- Role: left post of a frame that carries four trays and a screen. It leans back 10.5°.
- Foot: welded on a level rail, 40 mm wide. Lengths below run up the post from there.
- Head: a cross beam, 20 mm high and 40 mm deep, meets the inner face at 921 to 941 mm.
- Tray pads: four plates welded to the inner face, their screws centred 101.5 mm above the rail and then every 165 mm vertically. Each has four M5 screws and two 4 mm dowels, whose ends need room behind.
- Outer cover: three plastic bosses of 14 mm enter from outside at 180, 515 and 850 mm and are screwed from inside with 3.5 mm screws. They need 2 mm of float each way.
- Inner cover: a 2.7 mm plastic liner lies on the inner face, round the pads. The same 3.5 mm screws pass through its 4.5 mm holes, and their heads, about 7 mm wide, bear on it.
- Room inside the covers: 22 mm across, about 90 mm deep, with 11 mm for cables behind.
- Load: 100 N backward, 1 m above the rail, and 196 N of food, centred 162 mm behind the foot.
- 150 a year.

The covers leave 22 mm across but far more in depth, and the load bends the post backward. A box tube of 20 x 60 x 2 mm uses that. Its section modulus is about 4,000 mm³, and the moment at the foot is 100 + 32 = 132 N m, so the stress is 33 MPa. S235 is ample, and it welds well.

The tube is sawn on a slant at the foot, so that it stands on the level rail at 10.5°, and square at the top. It is about 950 mm long.

The inner wall has 6 mm holes behind every pad's screws and dowels. For the cover, 18 mm holes in the outer wall let the bosses in with 2 mm of float, and 7.5 mm holes in the inner wall give their screws the same. These lie in the middle of the tube's depth, where bending stresses it least.

The model, in CadQuery:

```python
"""Left upright."""

from math import cos, radians, tan
import cadquery as cq

SIDES = (1, -1)  # rear and front column of a pad's holes
FRONT_Y, LEAN = -262, 10.5
ARCH = cq.Location((0, FRONT_Y, 0), (1, 0, 0), -LEAN)
POST_DEPTH = 98
TRAY_Z = 287
TRAY_PITCH = 165
TRAYS = 4
FLANGE_H = 36
HOLE_ROWS = (14, 29)
PLATE_Z = 66
PLATE_T = 4
PLATE_TOP = PLATE_Z + PLATE_T
COLUMN_L = 113
SUPPORT_Z = PLATE_TOP + COLUMN_L
SUPPORT_T = 4
SUPPORT_TOP = SUPPORT_Z + SUPPORT_T
TUBE_T, TUBE_R, TUBE_H = 2, 3, 20
UPRIGHT_X, UPRIGHT_W, UPRIGHT_U, UPRIGHT_TOP = 205, 60, POST_DEPTH / 2, 1170
RAIL_TOP = SUPPORT_TOP + TUBE_H
DOWEL_D = 4
DOWEL_PLAY = 1
BOSS_S = (400, 735, 1070)
BOSS_D = 14
SHELL_FLOAT = 2  # each way, for the forming of the outer cover, the welding of the frame, and warmth


def slope(angle):
    return tan(radians(angle))


def front(z, u=0):
    """y at height z of the plane that lies u behind the leaning front."""
    return FRONT_Y + u / cos(radians(LEAN)) + z * slope(LEAN)


def point(frame, x, u, s):
    return (frame * cq.Location((x, u, s))).toTuple()[0]


HOLE_STEP = TRAY_PITCH * slope(LEAN)
LEVELS = [TRAY_Z + level * TRAY_PITCH for level in range(TRAYS)]
PAD_H = sum(HOLE_ROWS) / 2
PADS = [(front(z + PAD_H, UPRIGHT_U), z + PAD_H) for z in LEVELS]
PAD_HOLES = [(side * HOLE_STEP / 2 + (h - PAD_H) * slope(LEAN), h - PAD_H) for side in SIDES for h in HOLE_ROWS]
TRAY_BOLTS = [(y + a, z + b) for y, z in PADS for a, b in PAD_HOLES]
DOWEL_HEIGHTS = (-DOWEL_D / 2, FLANGE_H + DOWEL_PLAY + DOWEL_D / 2)
PAD_DOWELS = [(side * HOLE_STEP / 2 + (h - PAD_H) * slope(LEAN), h - PAD_H) for side, h in zip(SIDES, DOWEL_HEIGHTS)]
TRAY_DOWELS = [(y + a, z + b) for y, z in PADS for a, b in PAD_DOWELS]


def tube(width, height, length):
    outer = cq.Workplane("XY").rect(width, height).extrude(length).edges("|Z").fillet(TUBE_R)
    inner = (
        cq.Workplane("XY")
        .rect(width - 2 * TUBE_T, height - 2 * TUBE_T)
        .extrude(length)
        .edges("|Z")
        .fillet(TUBE_R - TUBE_T)
    )
    return outer.cut(inner)


def upright_holes():
    """Holes of an upright as (u, s), by diameter: in its inner wall, and in its outer wall."""
    behind_pads = [point(ARCH.inverse, 0, y, z)[1:] for y, z in TRAY_BOLTS + TRAY_DOWELS]
    bosses = [(UPRIGHT_U, s) for s in BOSS_S]
    return {6: behind_pads, 3.5 + 2 * SHELL_FLOAT: bosses}, {BOSS_D + 2 * SHELL_FLOAT: bosses}


def make_left_upright():
    """In the frame ARCH: z runs up the post, y backward and x outward. Its origin lies on the floor, and the middle of the post's foot at z = 219.6."""
    upright = tube(TUBE_H, UPRIGHT_W, UPRIGHT_TOP).translate((UPRIGHT_X + TUBE_H / 2, UPRIGHT_U, 0))
    rail_top = cq.Plane(ARCH.inverse * cq.Location((0, 0, RAIL_TOP)))
    upright = upright.cut(cq.Workplane(rail_top).rect(600, 600).extrude(-2 * RAIL_TOP))
    for x, holes in zip((UPRIGHT_X, UPRIGHT_X + TUBE_H), upright_holes()):
        for d, spots in holes.items():
            upright = upright.cut(
                cq.Workplane("YZ", origin=(x, 0, 0))
                .pushPoints(spots)
                .circle(d / 2)
                .extrude(TUBE_T + 1, both=True)
            )
    return upright


result = make_left_upright()
```
